The mast of a pallet stacker has two upright rails. Near the floor a cross piece must join them and fix the mast to the truck's bulkhead. Points are (sideways from the centre line, up from the floor), in mm.
- Each rail offers a flat steel face, from 190 to 222 mm sideways, starting at height 149.
- The rails' faces stand 19 mm behind the bulkhead; cables run in that gap higher up.
- The bulkhead is 9.53 mm thick, with 18.5 mm holes at (±150, 347) and (±150, 397). Upright slots, 12.4 wide and 17 high, at (±90, 372) are to set the mast sideways; its height is set elsewhere.
- The raised load presses the mast against the bulkhead here with about 11 kN.
- A sensor lead passes at (−105, 180), through a 24 mm hole.
- 100 a year.

A 19.05 mm plate fills the gap between rails and bulkhead exactly, so the press of 11 kN goes straight through it and no spacers are needed. It is laser cut from S355.

At 424 mm wide it laps each rail by about 22 mm and stops 10 mm short of the rail face's outer edge, which leaves a step for a fillet weld. It is 276 mm high, from the rails' lower end to 28 mm above the upper bolts. That height also keeps the rails from leaning sideways.

The bolt holes are tapped M16 in the plate, so nobody has to hold a nut behind it. An M16 × 30 with a 3 mm washer reaches 17.5 mm into the thread. Two holes at (±90, 372) are reamed to 11.97 mm for pressed 12 mm dowels. These slide in the bulkhead's slots and set the mast sideways only.

The part in CadQuery (millimetres):

```python
"""Lower tie."""

import cadquery as cq


def both(points):
    """Points of the right half, followed by their mirror images."""
    return [*points, *[(-p[0], *p[1:]) for p in points[::-1]]]


def corners_of(wide, high, at=(0, 0)):
    return [(at[0] + i * wide / 2, at[1] + j * high / 2) for i in (-1, 1) for j in (-1, 1)]


T19 = 19.05
TIGHT = 0.03
TIE_HALF = 212
FOOT_Z = 130
MAST_LOW = FOOT_Z + T19
LOWER_TIE = (MAST_LOW, 425)
LOWER_BOLTS = corners_of(300, 50, (0, 372))
MAST_DOWELS = both([(90, 372)])
DRAW_WIRE_PORT = (-105, 180)


span = LOWER_TIE
tapped = LOWER_BOLTS
thread = 16  # A hole of a thread's own size is tapped.
dowels = MAST_DOWELS

tie = (
    cq.Workplane("XY")
    .moveTo(0, (span[0] + span[1]) / 2)
    .rect(2 * TIE_HALF, span[1] - span[0])
    .pushPoints(tapped)
    .circle(thread / 2)
    .pushPoints(dowels)
    .circle((12 - TIGHT) / 2)
    .pushPoints([DRAW_WIRE_PORT])
    .circle(24 / 2)
    .extrude(T19)
)

result = tie
```
